In a drone's granule spreader, a servo opens and shuts a flat gate. This piece carries the servo's motion to the gate's toothed edge. Heights are below the deck's underside.
- Servo horn: a 20 mm disc with its face at 0.4 mm and M3 threads 7 mm either side of its axis.
- Gate: 40 teeth to the full circle, module 1.5, 20° pressure angle, 2 mm thick, from 0.15 to 2.15 mm. Its axis is 45 mm from the servo's. With the gate shut, one of its teeth stands on the line between the axes, and the horn's two threads lie square to that line.
- The gate swings 60° for 120° of the servo.
- Play between the teeth: 0.3 mm in all, half of it taken from each side's teeth.
- Servo torque: 1.5 N m at most.
- Abrasive, corrosive fertiliser dust and no lubrication.
- 100 a year.

A ratio of 2 against 40 teeth asks for 20 teeth. At module 1.5 the pitch radius is 15 mm, which with the gate's 30 mm makes up the 45 mm between the axes.

Full servo torque puts 1.5 N m / 15 mm = 100 N on a tooth. The piece is 2 mm thick and overlaps the gate by 1.75 mm. Its teeth stand 3.38 mm tall on roots 2.32 mm thick, without a fillet, so with the whole force at its tip a tooth's root sees 6 × 100 N × 3.38 mm / (1.75 mm × (2.32 mm)²) = 215 MPa. Strength is no trouble; grit is. I choose 420 stainless, hardened to about 50 HRC after cutting, when it yields at over 1000 MPa. Fertiliser salts can still pit it, so it must be rinsed and dried after use.

A flat gear with no hub can be laser cut whole, teeth and holes together. The teeth are cut 0.15 mm thin for their share of the play, so dust does not jam them. Two 3.4 mm holes take the horn's screws. Only 120° is used, so after wear the pinion can be refitted half a turn round, on fresh teeth.

The part in FreeCAD (millimetres):

```python
"""Gate pinion. z = 0 is its lower face, 2.4 mm below the deck's underside; z points up to the horn, and the gate's axis lies toward -x."""

import FreeCAD as App
import Part
from FreeCAD import Vector
from math import acos, cos, degrees, radians, sin, tan

CLEAR = {3: 3.4, 4: 4.5, 5: 5.5}
MODULE = 1.5
PINION_TEETH = 20
BACKLASH = 0.3
GATE_T = 2
HORN_SCREW = 7


def polar(r, angle):
    return Vector(r * cos(radians(angle)), r * sin(radians(angle)), 0)


def gear(teeth, first=0):
    """An involute gear of 20 degrees."""
    pitch_r = MODULE * teeth / 2
    base_r, root_r, tip_r = pitch_r * cos(radians(20)), pitch_r - 1.25 * MODULE, pitch_r + MODULE
    involute = lambda r: degrees(tan(acos(base_r / r)) - acos(base_r / r))
    half = lambda r: 90 / teeth - degrees(BACKLASH / 4 / pitch_r) + involute(pitch_r) - involute(r)
    radii = (max(base_r, root_r), pitch_r, tip_r)
    foot = half(radii[0])
    pitch = 360 / teeth
    edges = []
    for n in range(teeth):
        a = first + n * pitch
        rise = [polar(r, a - half(r)) for r in radii]
        fall = [polar(r, a + half(r)) for r in reversed(radii)]
        root = [polar(root_r, angle) for angle in (a + foot, a + pitch / 2, a + pitch - foot)]
        edges += [
            Part.makeLine(polar(root_r, a - foot), rise[0]),
            Part.Arc(*rise).toShape(),
            Part.makeLine(rise[-1], fall[0]),
            Part.Arc(*fall).toShape(),
            Part.makeLine(fall[-1], root[0]),
            Part.Arc(*root).toShape(),
        ]
    return Part.Face(Part.Wire(edges))


def make_gate_pinion():
    pinion = gear(PINION_TEETH, 180 / PINION_TEETH).extrude(Vector(0, 0, GATE_T))
    for y in (-HORN_SCREW, HORN_SCREW):
        pinion = pinion.cut(Part.makeCylinder(CLEAR[3] / 2, GATE_T + 2, Vector(0, y, -1)))
    return pinion


result = make_gate_pinion()
Part.show(result)
```
